A two-bladed folding propeller has its blades pivoting on M6 screws, 46 mm each side of the shaft. The screws are threaded into a hub bar below the blades; this part ties their upper ends together, 14 mm above the bar, so that they don't stand free. Each screw passes it and clamps it on a steel sleeve of 8 mm outside diameter. At 4,500 rpm each blade pulls outward with 3.9 kN, of which about half comes to this part. The blades swing below it on 26 mm friction washers. It spins outdoors in rain and dust, and 960 are needed a year.

About 1.95 kN of plain tension between two holes calls for a flat strip. I cut it by laser from 4 mm 6061-T6 and anodise it; there is nothing to bend or mill.

The ends are 22 mm wide round 6.3 mm holes, which leaves 15.7 mm of metal beside each screw. Between them the strap narrows to 16 mm, and two slots of 22 x 6 mm take out weight. The least section is beside a slot: (16 - 6) x 4 = 40 mm², so 1,950 / 40 = 49 MPa, about a fifth of the alloy's 240. That reserve is welcome in a part that is loaded afresh at every start.

The outline is the same when turned half round, which keeps it in balance and means it can't be fitted the wrong way. All corners are rounded by 8 or 10 mm, so the width changes without a notch.

CAD program (CadQuery, mm):

```python
"""Blade strap."""

import cadquery as cq

PIVOT_R = 46
HUB_END = 11
STRAP_T = 4

half = [
    (PIVOT_R + HUB_END, HUB_END),
    (PIVOT_R - 10, HUB_END),
    (PIVOT_R - 20, 8),
    (20 - PIVOT_R, 8),
    (10 - PIVOT_R, HUB_END),
    (-PIVOT_R - HUB_END, HUB_END),
]

result = (
    cq.Workplane("XY")
    .polyline(half + [(-x, -y) for x, y in half])
    .close()
    .extrude(STRAP_T)
    .edges("|Z and (<X or >X)")
    .fillet(10)
    .edges("|Z")
    .edges(cq.selectors.BoxSelector((-40, -20, -1), (40, 20, STRAP_T + 1)))
    .fillet(8)
    .faces(">Z")
    .workplane(origin=(0, 0, 0))
    .pushPoints([(PIVOT_R, 0), (-PIVOT_R, 0)])
    .hole(6.3)
    .faces(">Z")
    .workplane(origin=(0, 0, 0))
    .rarray(34, 1, 2, 1)
    .slot2D(22, 6)
    .cutThruAll()
)
```
